This part is a crosspiece in the deck of a folding bed. Four of them in each deck hold up a 6 mm board and the mattress on it.

Take the deck's centre line as datum. The side rails are 20 mm deep, and their inner faces stand 420 mm to each side. The crosspiece joins them, flush with their tops and no deeper than they are. The board is held by ST4.8 tapping screws in the first and last crosspiece, 300 mm to each side of the centre line.

Worst load: a sitter puts 1200 N on the middle of the deck and the board shares the weight between two crosspieces, so 600 N at mid-length. The deck is welded and powder coated as a unit, and used indoors. With two decks to a bed, we need 24,000 a year.

A straight piece of 20 mm square tube, 840 mm long, fits between the rails and is flush with them above and below. The wall is 1.5 mm. Taken as free at its ends, the tube sees 600 x 840 / 4 = 126 N m. On a section modulus of about 580 mm³ that is 217 MPa. S235 yields at 235 MPa, so this mild steel is enough, with 8% in hand.

Welding closes both ends, so the hollow needs vents. Two 4 mm holes in one face do this, 120 mm from the ends. That is 300 mm from the centre line, where they also serve as pilot holes for the board screws, so one piece does for all four places. They are well away from mid-length, where the bending is greatest.

The piece is sawn square from stock and drilled in a jig.

The part in OpenSCAD (millimetres):

```openscad
// Slat, drawn upside down: in the deck its vents face up, to the board.

$fn = 96;

FRAME_Y = 440;
SMALL = 20;
TUBE_R = 3;
WALL = 1.5;
VENT = 4;        // vents of a closed tube, which also take the board screws,
VENT_END = 120;  // and their distance from its ends
SLAT_L = 2 * (FRAME_Y - SMALL);

size = SMALL;
length = SLAT_L;
wall = WALL;

module rounded_square(side, r) {
    offset(r = r)
        square(side - 2 * r, center = true);
}

module bore() {
    rounded_square(size - 2 * wall, TUBE_R - wall);
}

module vents() {
    for (side = [-1, 1])
        translate([side * (length / 2 - VENT_END), 0, -size])
            cylinder(d = VENT, h = size);
}

module tube() {
    difference() {
        rotate([90, 0, 90])
            linear_extrude(height = length, center = true)
                difference() {
                    rounded_square(size, TUBE_R);
                    bore();
                }
        vents();
    }
}

tube();
```
